We need the moving front of a round floor robot; it senses furniture. Datum: robot centre on the floor, front toward -y.

It continues a rear wall of 150 mm radius that starts at y = 10 and ends flush at z = 75. It moves 3 mm toward +y. Two fixed 8 mm sleeves at (±62, -118) guide it, between a ledge at z = 20 and their flanges at z = 22.7. The ledge reaches a radius of 141 mm, and the body behind is open from z = 20 to 44 ahead of y = -8. Sprung arms wait at x = ±72, z = 31.8, their fronts at y = -121.

The fixed top plate has a radius of 142.5 mm from z = 73 up, over a 137 mm seat. A soft strip, z = 24.5 to 31.5, snaps in with seven 3 x 2.2 mm barbs at z = 28, x = 0, ±55, ±105, ±138.

Impact: 1.95 kg at 0.23 m/s. 50,000 a year.

The part is a long visible skin with guides inside, wanted 50,000 times a year, so I mould it in ABS with a 2 mm wall. It ends at y = 4, which leaves 6 mm to the rear wall at rest and 3 mm when pressed.

Two tongues, 16 mm wide and 2.2 mm thick, run between ledge and sleeve flanges with 0.5 mm of play in all. Their slots are 11.2 mm long round the 8 mm sleeves, so the slot ends are the stops and no other part is needed. They also take what the springs and the soft strip leave of a full-speed knock's 0.05 J. Two side rests at y = -32 to -18 lie 0.2 mm over the ledge and keep the tips from sagging.

Small pads reach in to the arms at y = -121. At the top a 1 mm flange runs in to a radius of 141.6 mm, under the top plate's edge, and closes the gap. Pressed, it still clears the 137 mm seat by 1.6 mm. Seven slots of 3.2 x 2.4 mm take the strip's barbs.

The model, in CadQuery:

```python
"""Bumper."""

import math
import cadquery as cq

BODY_R = 150
HEIGHT = 75
WALL = 2
DRAFT = 1
SKIN_DRAFT = 0.6  # the outer walls lean in by this
SPLIT_Z = 20
NOSE_R = 141  # chassis and shell behind the bumper
RIM_R = 147.8  # the rim slopes in from here
RIM_ROUND = 0.7
RIM_FOOT_R = 144
DECK_Z = 71
RIM_FALL = (HEIGHT - DECK_Z) / (RIM_R - RIM_FOOT_R)
BUMPER_Z = 15.5
BUMPER_END_Y = 4
BUMPER_TRAVEL = 3
FLANGE_R, FLANGE_T = 141.6, 1  # it slides under the top's edge
STRIP_Z = 24.5
STRIP_H = 7
STRIP_END_Y = -18
TRIM_T = 0.3  # the band under the strip is moulded in one with the bumper
BARB_X = [-138, -105, -55, 0, 55, 105, 138]
BARB_W, BARB_H = 3, 2.2
TONGUE = (62, -118)  # the post that guides it
TONGUE_Z, TONGUE_T, TONGUE_W = SPLIT_Z + 0.2, 2.2, 16
SLEEVE_D = 8
ARM_PIVOT = (28, -117)
ARM_Z = 31.8
NOSE_D, NOSE_AT, NOSE_OFF = 3.6, 44, 2.2  # the bumper pushes here
SIDES = (1, -1)


def tan(degrees):
    return math.tan(math.radians(degrees))


def both(spots):
    """The spots, and their mirror images on the other side."""
    return [(side * x, y) for side in SIDES for x, y in spots]


def skin_r(z, r=BODY_R, base=SPLIT_Z):
    """The radius of a drafted outer wall at height z."""
    return r - (z - base) * tan(SKIN_DRAFT)


def turned(*corners):
    """Revolves a profile of (radius, z) about the z axis. A corner with a third number is rounded by that radius."""
    points = [corner[:2] for corner in corners]
    profile = cq.Sketch().polygon([*points, points[0]])
    for x, y, r in (corner for corner in corners if len(corner) == 3):
        profile = profile.reset().vertices(cq.NearestToPointSelector((x, y, 0))).fillet(r)
    return cq.Workplane("XZ").placeSketch(profile.reset()).revolve(360, (0, 0, 0), (0, 1, 0))


def across(*points):
    """A prism right across the body, from a profile of (y, z)."""
    return cq.Workplane("YZ").polyline(points).close().extrude(200, both=True)


def rim_profile(foot_r):
    """The rim, from the top of the outer wall down its inner slope to foot_r."""
    return [(skin_r(HEIGHT), HEIGHT, RIM_ROUND), (RIM_R, HEIGHT, RIM_ROUND), (foot_r, HEIGHT - (RIM_R - foot_r) * RIM_FALL)]


STRIP_MID = STRIP_Z + STRIP_H / 2
STRIKER_Y = ARM_PIVOT[1] - NOSE_OFF - NOSE_D / 2


def bumper_trim():
    """The band under the buffer strip; it ends where the strip does."""
    band = turned(
        (BODY_R - 1, BUMPER_Z),
        (skin_r(BUMPER_Z) + TRIM_T, BUMPER_Z, 0.5),
        (skin_r(STRIP_Z) + TRIM_T, STRIP_Z),
        (BODY_R - 1, STRIP_Z),
    )
    return band.cut(
        across((STRIP_END_Y, BUMPER_Z - 1), (STRIP_END_Y - 0.2, STRIP_Z + 1), (200, STRIP_Z + 1), (200, BUMPER_Z - 1))
    )


def make_bumper():
    inner = BODY_R - WALL
    lip_r = RIM_FOOT_R + 1.3
    x, y = TONGUE

    # tongues, side rests and strikers reach in from the wall
    tongues = (
        cq.Workplane("XY", origin=(0, 0, TONGUE_Z))
        .pushPoints(both([(x, (y - BODY_R) / 2)]))
        .slot2D(y + BODY_R + TONGUE_W, TONGUE_W, 90)
        .extrude(TONGUE_T)
    )
    rests = (
        cq.Workplane("XY", origin=(0, 0, TONGUE_Z))
        .pushPoints(both([((NOSE_R - 6 + BODY_R + 5) / 2, -25)]))
        .rect(BODY_R + 5 - (NOSE_R - 6), 14)
        .extrude(TONGUE_T)
        .edges("|Z")
        .fillet(3)
    )
    strikers = (
        cq.Workplane("ZX", origin=(0, 15 - BODY_R, 0))
        .pushPoints([(ARM_Z, side * (ARM_PIVOT[0] + NOSE_AT)) for side in SIDES])
        .rect(2.4, 6)
        .extrude(STRIKER_Y + BODY_R - 15, taper=DRAFT)
    )
    within = cq.Workplane("XY", origin=(0, 0, BUMPER_Z)).circle(inner + WALL / 2).extrude(HEIGHT - BUMPER_Z)
    reaching = tongues.union(rests).union(strikers).intersect(within)

    wall = turned(
        (skin_r(BUMPER_Z, inner), BUMPER_Z),
        (skin_r(BUMPER_Z), BUMPER_Z, 0.5),
        *rim_profile(lip_r),
        (FLANGE_R, DECK_Z + FLANGE_T),
        (FLANGE_R, DECK_Z),
        (skin_r(DECK_Z, inner), DECK_Z - 0.2),
    )
    bumper = wall.union(reaching).union(bumper_trim())

    # the tips flare inside, and are rounded at the foot
    flare = [(skin_r(BUMPER_Z, inner) - 0.5, -12), (skin_r(BUMPER_Z, inner) + 0.6, 9)]
    flared = (
        cq.Workplane("XY", origin=(0, 0, BUMPER_Z))
        .polyline([*flare, *[(-fx, fy) for fx, fy in flare[::-1]]])
        .close()
        .extrude(DECK_Z - 0.2 - BUMPER_Z, taper=SKIN_DRAFT)
    )
    ends = across(
        (BUMPER_END_Y, BUMPER_Z - 1), (BUMPER_END_Y - 0.6, HEIGHT + 1), (200, HEIGHT + 1), (200, BUMPER_Z - 1)
    )
    foot = across(
        (BUMPER_END_Y - 3, BUMPER_Z - 1), (9, BUMPER_Z - 1), (9, BUMPER_Z + 3), (BUMPER_END_Y - 3, BUMPER_Z + 3)
    ).cut(
        cq.Workplane("YZ").center(BUMPER_END_Y - 3.05, BUMPER_Z + 3).circle(3).extrude(201, both=True)
    )
    bumper = bumper.cut(flared).cut(ends).cut(foot)

    sleeves = (
        cq.Workplane("XY", origin=(0, 0, TONGUE_Z))
        .pushPoints(both([(x, y - BUMPER_TRAVEL / 2)]))
        .rect(SLEEVE_D + 1, SLEEVE_D + 0.2 + BUMPER_TRAVEL)
        .extrude(TONGUE_T)
        .edges("|Z")
        .fillet(SLEEVE_D / 2)
    )
    barb_lanes = (
        cq.Workplane("XZ")
        .pushPoints([(bx, STRIP_MID) for bx in BARB_X])
        .rect(BARB_W + 0.2, BARB_H + 0.2)
        .extrude(BODY_R + 5)
    )
    return bumper.cut(sleeves).cut(barb_lanes)


result = make_bumper()
```
